A bell crank on a robot's elbow turns on a pair of thin bearings round a steel hub. Something must hold their inner rings on the hub. Heights are from the hub's end face.

- Hub end: flat, 168 mm inside, 190 mm outside, eight M5 threads on a 179 mm circle.
- Bearing inner rings: 190 mm bore, about 203 mm outside, ending 0.5 mm below the hub's face. A shim, 190 to 198 mm, fills the gap and stands 0.04 mm proud, to set the preload.
- A turning part begins at 208 mm diameter, at the same height.
- A motor flange 165 mm across goes in through the middle afterwards.
- Tilting moment from the crank: 350 N m.
- 150 a year.

The job is to press a shim down by 0.04 mm evenly all round, and a flat washer does that. It is laser-cut from 4 mm S235 and tumbled. No machining is needed, because the shim sets the preload and not the ring's own thickness.

The bore is 168 mm, level with the hub's, so the 165 mm motor flange still passes. The outside is 198 mm. That covers the shim fully, stays on the bearing's inner ring and leaves 5 mm to the part that turns outside it.

Eight 5.5 mm holes match the hub. The crank's tilt adds at most 4 x 350,000 / (8 x 179) = 980 N to one M5 screw, a small share of its preload.

CAD program (FreeCAD, mm):

```python
"""Inner ring."""

import FreeCAD as App
import Part
from FreeCAD import Vector
from math import cos, radians, sin

CLEARANCE = {3: 3.4, 4: 4.5, 5: 5.5, 6: 6.6, 8: 9, 10: 11, 12: 13.5, 16: 17.5}


def polar(r, angle):
    return Vector(r * cos(radians(angle)), r * sin(radians(angle)), 0)


def ring(d, count, start=0):
    return [polar(d / 2, start + 360 * k / count) for k in range(count)]


INNER_RING = (168, 198)
RING_T = 4
INNER_RING_SCREWS = ring(179, 8, 22.5)

plate = Part.makeCylinder(INNER_RING[1] / 2, RING_T)
holes = [Part.makeCylinder(INNER_RING[0] / 2, RING_T)]
holes += [Part.makeCylinder(CLEARANCE[5] / 2, RING_T, spot) for spot in INNER_RING_SCREWS]

result = plate.cut(holes)
Part.show(result)
```
